A welded machine bed carries two straight guide rails, each 6,240 mm long and 23 mm wide, with M6 screws every 60 mm. We need the seats between the rails and the bed's 150 mm square tubes. Each rail's centreline lies 33 mm to one side of its tube's centreline, and the tube's top is flat for 60 mm to either side of its middle. The seats must set the rail's height and its line after the bed has been welded and stress-relieved. A guide block may pull up on the rail with 3 kN. The rail screws reach 7 mm below the rail. Our gantry machines 1.7 m at one setting. The bed is painted and works among welding dust; seats for 60 rails are needed a year.

One seat per rail would be 6.24 m long, far beyond the gantry. Four give 1,560 mm each, and exactly 26 screws at 60 mm pitch.

The pad is sawn from 50 x 20 mm flat bar in S235, which welds to the tube. At 50 mm wide and 33 mm off centre it ends 58 mm from the tube's middle, just inside the flat. The bar leaves stock to plane away once the bed has stopped moving.

Planing leaves 12 mm under the rail and a shoulder 3 mm high along one side, 11.5 mm from the screw line. The 23 mm rail is pushed against it, so the shoulder sets the line and the screws only hold down. The M6 holes are drilled through the full 12 mm and tapped, in line, after planing. The tube closes them below, so a tap with a short lead is used: its 3 mm leave 9 mm of full thread. That gives the screws' 7 mm full thread.

CAD program (build123d, mm):

```python
"""Rail pad."""

from functools import cache
from build123d import *

UP = (0, 0, 1)


def grid(xs, ys, zs):
    return [(x, y, z) for x in xs for y in ys for z in zs]


def both(size, about=0):
    return about - size, about + size


def row(first, pitch, count):
    return [first + pitch * k for k in range(count)]


PAD_W, PAD_H, PAD_SHOULDER = 50, 12, 3
PAD_COUNT = 4  # a pad is short enough for the gantry to plane at one setting, and the bed is moved on under it from pad to pad
RAIL_HOLES = 104
RAIL_PITCH = 60
RAIL_LENGTH = RAIL_HOLES * RAIL_PITCH
RAIL_W = 23


def block(x, y, z, mode=Mode.ADD):
    """A box between three pairs of limits."""
    with Locations((min(x), min(y), min(z))):
        Box(max(x) - min(x), max(y) - min(y), max(z) - min(z), align=Align.MIN, mode=mode)


def drums(points, way, d, length, mode=Mode.ADD):
    """Cylinders that start at the points and run along way."""
    with Locations(*[Plane(p, z_dir=way).location for p in points]):
        Cylinder(d / 2, length, align=(Align.CENTER, Align.CENTER, Align.MIN), mode=mode)


def drilled(points, face, d, depth):
    """Holes in the face that looks toward face."""
    drums(points, -Vector(face), d, depth, Mode.SUBTRACT)


def rail_screws(count, z, y=0):
    return grid([0], row(y - RAIL_PITCH * (count - 1) / 2, RAIL_PITCH, count), [z])


@cache
def make_rail_pad():
    with BuildPart() as pad:
        block(both(PAD_W / 2), both(RAIL_LENGTH / PAD_COUNT / 2), (-PAD_H, PAD_SHOULDER))
        block((-PAD_W / 2, RAIL_W / 2), both(RAIL_LENGTH / 2), (0, PAD_SHOULDER), Mode.SUBTRACT)  # the rail is set against the shoulder that this leaves
        drilled(rail_screws(RAIL_HOLES // PAD_COUNT, 0), UP, 6, PAD_H)
    return pad.part


result = make_rail_pad()
```
